A check valve in a diaphragm pump shuts when a 57 mm solid rubber ball drops on this seat. The same piece must seal the clamped joint in which it lies.

Measured down from the joint's plane:
- The housing has a recess of 47 mm radius, 3.2 mm deep, then a pocket of 39.2 mm radius to 12.2 mm. Below that is a pipe of 26.5 mm radius.
- The part above has a flat face with a bore of 41 mm radius.

Requirements:
- Seal the ball against 8.6 bar, in oily water and light oil at 5 to 50 °C.
- Seal the joint to the outside at the same pressure.
- Let 6 mm solids through; the ball lifts 13 mm.
- Be changed by hand, without glue.
- 12,000 are needed a year.

Rubber can do both jobs in one piece, and nitrile stands oil. I compression mould it and part the mould at the rim's edge and inside the bore, away from the sealing cone.

The rim is 4 mm thick in a 3.2 mm recess, so closing the joint squeezes it by 20%. Its radius is 45.5 mm, which leaves 1.5 mm for the rubber to spread.

The bore is 44 mm. A cone at 35° to the axis meets the ball at a radius of 23.3 mm, near the middle of its 5 mm depth. At 8.6 bar the ball presses with π x 23.3² x 0.86 = 1.5 kN. The body, 78 mm across, rests on the pocket's floor outside the pipe and spreads this to about 0.6 MPa. With the ball lifted 13 mm, the gap at the cone's upper edge is 8 mm.

The part in OpenSCAD (millimetres):

```openscad
// Valve seat.

$fn = 192;

SEAT_BORE_R = 22;
SEAT_R = 39;
SEAT_RIM_R = 45.5;
SEAT_HEIGHT = 13;
SEAT_RIM = 4;
SEAT_SQUEEZE = 0.8;
SEAT_CONE = 5;
SEAT_ANGLE = 35;
SEAT_TOP_R = SEAT_BORE_R + SEAT_CONE * tan(SEAT_ANGLE);
BORE_FILLET = 2;
OUTER_FILLET = 1;

top = SEAT_SQUEEZE;
bottom = SEAT_SQUEEZE - SEAT_HEIGHT;
rim = SEAT_SQUEEZE - SEAT_RIM;

// Points of a quarter arc about c, counterclockwise from angle start
function quarter_arc(c, r, start, steps = 16) =
    [for (i = [0 : steps])
        let (a = start + 90 * i / steps)
        c + r * [cos(a), sin(a)]];

module seat() {
    rotate_extrude()
        polygon(concat(
            quarter_arc([SEAT_BORE_R + BORE_FILLET, bottom + BORE_FILLET], BORE_FILLET, 180),
            quarter_arc([SEAT_R - OUTER_FILLET, bottom + OUTER_FILLET], OUTER_FILLET, 270),
            [
                [SEAT_R, rim],
                [SEAT_RIM_R, rim],
                [SEAT_RIM_R, top],
                [SEAT_TOP_R, top],
                [SEAT_BORE_R, top - SEAT_CONE],
            ]
        ));
}

seat();
```
